A worm in a small gearbox runs on a fixed steel pin, and this part holds that pin in the plastic case. We need ten a year.

Take the point where the post's axis crosses the worm's axis, at right angles, as datum. The case offers a reamed 3.0 mm hole on the post's axis; it starts 2.5 mm to the left of the datum and is 8 mm deep, in a face 5.5 mm across. The pin is a hardened dowel, 2.5 m6 × 10. Its front end must lie 1.5 mm in front of the datum, and the rest points rearward into the worm. The worm's front face, 7 mm across, turns 3.48 mm behind the datum.

When the drive is blocked, the worm pushes the pin forward with 9 N and sideways with about 3.5 N, 6.2 mm behind the datum. The pin's height sets the depth of mesh, so it must sit true to the case.

Position matters here more than strength. The 9 N thrust, 2.5 mm from the shoulder, bends a 3 mm shank to only about 9 MPa.

I turn the post from aluminium 7075 in one holding, so that shank and shoulder are true to each other. The shank is 2.98 mm for a glued fit in the 3.0 mm hole. At 7.5 mm long it stays off the hole's floor, so the shoulder alone sets the depth. Nothing on the round shank sets its angle, and a turn of 1° would move the pin up or down by 0.11 mm at the mesh. So the post is glued in with the worm on its pin and the shaft of the seated motor in the worm's rear end, which keep the pin in line until the glue has set.

The head is 5 mm across and 5 mm long. That leaves 1.26 mm of metal beside the pin, and about 1 mm of air before the turning worm.

A jig then takes the post by shank and shoulder while the pin's seat is drilled and reamed to 2.48 mm, a press fit. The seat is 4 mm deep and ends at a step, which puts the pin's front end 1.5 mm past the datum without measuring. A 2 mm hole runs on through the step and lets the air out.

The model, in OpenSCAD:

```openscad
// Worm post. The shank points to -z. The worm pin is pressed in from -x, up to the step at its vent.

$fn = 96;
eps = 0.01;

LEAD_IN = 0.3;
WORM_PIN_D = 2.5;
POST_D = 5;
POST_HALF = 2.5;
POST_SHANK_D = 2.98;
POST_SHANK_L = 7.5;
WORM_PIN_SEAT_D = WORM_PIN_D - 0.02;
WORM_PIN_SEAT_L = 4;
POST_VENT_D = 2;

head = POST_D / 2;
shank = POST_SHANK_D / 2;
end = -POST_HALF - POST_SHANK_L;

module blank() {
    rotate_extrude()
        polygon([
            [0, end],
            [shank - LEAD_IN, end],
            [shank, end + LEAD_IN],
            [shank, -POST_HALF],
            [head, -POST_HALF],
            [head, POST_HALF],
            [0, POST_HALF]
        ]);
}

// Lead-in, pin seat and vent, along +z from the mouth
module pin_bore() {
    seat = WORM_PIN_SEAT_D / 2;
    vent = POST_VENT_D / 2;
    rotate_extrude()
        polygon([
            [0, -eps],
            [seat + LEAD_IN + eps, -eps],
            [seat, LEAD_IN],
            [seat, WORM_PIN_SEAT_L],
            [vent, WORM_PIN_SEAT_L],
            [vent, POST_D + eps],
            [0, POST_D + eps]
        ]);
}

difference() {
    blank();
    translate([-head, 0, 0])
        rotate([0, 90, 0])
            pin_bore();
}
```
